This frame stands across a drone's body, holds the skins in shape, and lets two battery packs pass through it. Datum: y left and z up from the centreline and wing plane, in the frame's own mid-plane.

- Skins: bonded all round, to the inside lines supplied; z 105 and −104 at y 0.
- Packs: each 75 wide and 60 high, centred on y ±48, sliding fore and aft on a deck at z −30. They vary by 2 mm and swell by 6.
- Ribs: two, 1.5 mm thick, cross at y ±173.5. They are lowered from above and are slotted up to the wing plane.
- Keel: its two ends bond to the rear face at y 74 to 90 on each side, from the belly to z −32. They bring part of a landing load of up to 520 N per front leg.
- Leads: a bundle passes at (±128, 8).

Sixty a year; damp air, −10 to 55 °C inside.

A flat frame that is nearly half openings needs stiffness for little mass, so I cut it by laser from 3 mm birch plywood and varnish it against damp.

The door is 177 mm wide: the packs' outer sides plus 3 mm each side. It is 72 mm high, so a pack has 12 mm overhead for scatter and swelling. Its corners have a 4 mm radius to avoid a sharp notch.

Slots 1.7 mm wide, open upward from the wing plane, take the ribs in half-laps. The frame runs 10 mm past each rib so that the slot has wood on both sides. Round 34 mm holes pass the leads.

One window above the door and one below save mass. They leave a 10 mm lintel, an 18 mm sill, and about 17 mm under each skin at the centreline. The wood under the door's outer ends stays whole, because the keel's ends are bonded there.

The model, in build123d:

```python
"""Front bulkhead. The packs slide over its sill; its lintel clears them when they have swollen.

The finished frame stands in the XZ plane: its x is the brief's y, to the left, and its thickness lies along y.
"""

import math
from bisect import bisect
from functools import cache
from build123d import *

TAIL_X = -372
SLICE_IN = 360
SLICE_OUT = 432
HULL = (  # x, half width, height
    (-430, 0, 0), (TAIL_X, 36, 31), (-280, 59, 46), (-180, 77, 64), (0, 96, 94), (130, 113, 108),
    (220, 124, 105), (300, 114, 87), (380, 86, 64), (425, 55, 45), (452, 0, 0))
WING = (  # y, leading edge, trailing edge, height
    (0, 310, -330, 64), (80, 298, -290, 64), (120, 263, -266, 60), (160, 225, -250, 47), (200, 198, -245, 39), (250, 170, -247, 34),
    (SLICE_IN, 112, -257, 30), (SLICE_OUT, 74, -267, 28), (480, 49, -278, 27), (740, -88, -346, 21), (1000, -225, -414, 15))
BLEND = ((-400, 1), (-350, 1), (-270, 1300), (0, 2200), (250, 3600), (460, 3600))  # x, size of the fillet between hull and wing
BELLY = ((-430, 1), (-340, 1), (-150, 1.05), (50, 1.12), (200, 0.98), (330, 0.9), (452, 0.9))  # x, depth of the belly over height of the back
BELLY_SHARE = ((0, 1), (40, 1), (130, 0.4), (230, 0), (1100, 0))  # y, how far the underside follows the belly
TRAILING = 0.6  # half the trailing edge's thickness
DRAW = 150
BODY_SKIN = 0.95
BOND = 0.15  # bond line under the skins
BULKHEAD_PLY = 3
WEB = 1.5
ROOT_RIB = 46
FRONT_BULKHEAD_X = 192.5
REAR_BULKHEAD_X = -153.5
INNER_RIB_Y = 173.5
WEB_SLOT = WEB + 0.2
DECK_Z = -30  # top of battery tray and nose shelf
PACK = (190, 75, 60)
PACK_Y = 48
PACK_HEADROOM, PACK_PLAY = 12, 3  # soft packs vary by 2 and swell by 6: room above them, and outboard; inboard there is more
PACK_SIDE = PACK_Y + PACK[1] / 2 + PACK_PLAY


@cache
def tangents(rows):
    rates = [[(v - u) / (b[0] - a[0]) for u, v in zip(a, b)] for a, b in zip(rows, rows[1:])]
    between = [[2 * p * q / (p + q) if p * q > 0 else 0 for p, q in zip(a, b)] for a, b in zip(rates, rates[1:])]
    return [r[0] for r in rows], [rates[0], *between, rates[-1]]


def faired(rows, x):
    """The row at x, on fair curves that pass through the given rows and never overshoot them."""
    places, slopes = tangents(rows)
    k = min(max(bisect(places, x) - 1, 0), len(rows) - 2)
    step = places[k + 1] - places[k]
    t = min(max((x - places[k]) / step, 0), 1)
    return [(1 + 2 * t) * (1 - t) ** 2 * a + t * (1 - t) ** 2 * step * p + t * t * (3 - 2 * t) * b + t * t * (t - 1) * step * q
            for a, b, p, q in zip(rows[k], rows[k + 1], slopes[k], slopes[k + 1])][1:]


def steps(first, last, count, close_at_ends=False):
    shares = [k / count for k in range(count + 1)]
    return [first + (last - first) * ((1 - math.cos(math.pi * s)) / 2 if close_at_ends else s) for s in shares]


def thickness(f):
    """The aerofoil's upper side at the share f of its chord; 1 at its crest."""
    return 3 * math.sqrt(f) * (1 - f) * (1 - 0.4 * f)


def underside(f):
    """The lower side over the upper: flat in front, full behind, which gives a tailless wing its reflex."""
    s = min(f / 0.85, 1)
    return 0.45 + 0.55 * s * s * (3 - 2 * s)


HULL_SQUARED = tuple((x, h * h, h / w if w else 0.85) for x, w, h in HULL)  # squares close both ends round


def crown(x, y):
    """Square of the back's height: an elliptical hull, filleted into the wing. Negative outside the plan."""
    square, ratio = faired(HULL_SQUARED, x)
    hull = square - (ratio * y) ** 2 - 70 * max(x - HULL[-1][0], HULL[0][0] - x, 0)
    lead, trail, top = faired(WING, abs(y))
    f = (lead - x) / (lead - trail)
    wing = top ** 2 * (9 * f if f < 0 else 3 * (1 - f) if f > 1 else thickness(f) ** 2)
    (fillet_size,) = faired(BLEND, x)
    return max(hull, wing) + max(fillet_size - abs(hull - wing), 0) ** 3 / (6 * fillet_size ** 2)


def height(x, y, side=1, depth=0.0):
    """z of the upper (side 1) or lower (side -1) surface, or of the surface that lies depth under it."""
    if depth:
        slope = [(height(x + a, y + b, side) - height(x - a, y - b, side)) / 2 for a, b in ((1, 0), (0, 1))]
        return height(x, y, side) - side * depth * math.hypot(1, *slope)
    lead, trail, _ = faired(WING, abs(y))
    f = min(max((lead - x) / (lead - trail), 0), 1)
    (share,) = faired(BELLY_SHARE, abs(y))
    ratio = 1 if side > 0 else share * faired(BELLY, x)[0] + (1 - share) * underside(f)
    return side * (ratio * math.sqrt(max(crown(x, y), 0)) + TRAILING * f * f)


def contour(places, upper, lower):
    """A closed outline in the XY plane between two curves over the same places."""
    sides = [[Vector(x, z(x)) for x in places] for z in (upper, lower)]
    above, below = (Edge.make_spline(points, parameters=list(range(len(points)))) for points in (sides[0], sides[1][::-1]))
    ends = [Edge.make_line(sides[a][k], sides[1 - a][k]) for a, k in ((0, -1), (1, 0)) if (sides[0][k] - sides[1][k]).length > 1e-3]
    return Wire([above, ends[0], below, *ends[1:]])


def web(start, end, skin, pitch=8, thick=WEB):
    """Outline of an upright web between two points of the plan, inside both skins; x runs from start to end."""
    start, run = Vector(start), Vector(end) - Vector(start)
    way = run.normalized()
    faces = [Vector(-way.Y, way.X) * (s * thick / 2) for s in (1, -1)]

    def z(t, side):
        return side * min(side * height(p.X, p.Y, side, skin + BOND) for p in (start + way * t + f for f in faces))
    return Face(contour(steps(0, run.length, round(run.length / pitch)), lambda t: z(t, 1), lambda t: z(t, -1)))


def rounded_polygon(corners):
    """A face with corners (x, y, radius)."""
    face = Face(Wire.make_polygon([c[:2] for c in corners]))
    for x, y, radius in corners:
        face = face.fillet_2d(radius, [min(face.vertices(), key=lambda v: math.hypot(v.X - x, v.Y - y))])
    return face if face.normal_at().Z > 0 else -face


BULKHEAD_REACH = {FRONT_BULKHEAD_X: INNER_RIB_Y + 10, REAR_BULKHEAD_X: SLICE_IN - ROOT_RIB - 0.5}


def disc(x, y, d):
    return Face(Wire.make_circle(d / 2, Plane((x, y, 0))))


def upright_web(outline, holes, thick=WEB):
    """Stands in the XZ plane, its thickness about y = 0."""
    with BuildPart() as sheet:
        with BuildSketch(Plane.XZ):
            add(outline)
            add(holes, mode=Mode.SUBTRACT)
        extrude(amount=thick / 2, both=True)
    return sheet.part


def window(x0, x1, y0, y1, radius=0.0):
    corners = [(x0, y0), (x1, y0), (x1, y1), (x0, y1)]
    return rounded_polygon([(*c, radius) for c in corners]) if radius else Face(Wire.make_polygon(corners))


def lap(x, side, width=WEB_SLOT):
    """One half of a cross lap, open upward (side 1) or downward."""
    return window(x - width / 2, x + width / 2, *sorted((-side * 0.1, side * DRAW)))


def bulkhead(x, windows, thick=WEB):
    reach = BULKHEAD_REACH[x]
    return upright_web(Pos(-reach, 0) * web((x, -reach), (x, reach), BODY_SKIN, 5, thick), [lap(INNER_RIB_Y, 1), lap(-INNER_RIB_Y, 1), *windows], thick)


door = window(-PACK_SIDE, PACK_SIDE, DECK_Z, DECK_Z + PACK[2] + PACK_HEADROOM, 4)

result = bulkhead(FRONT_BULKHEAD_X, [door, window(-56, 56, 52, 88, 17), window(-50, 50, -86, -48, 18), disc(128, 8, 34), disc(-128, 8, 34)], BULKHEAD_PLY)
```
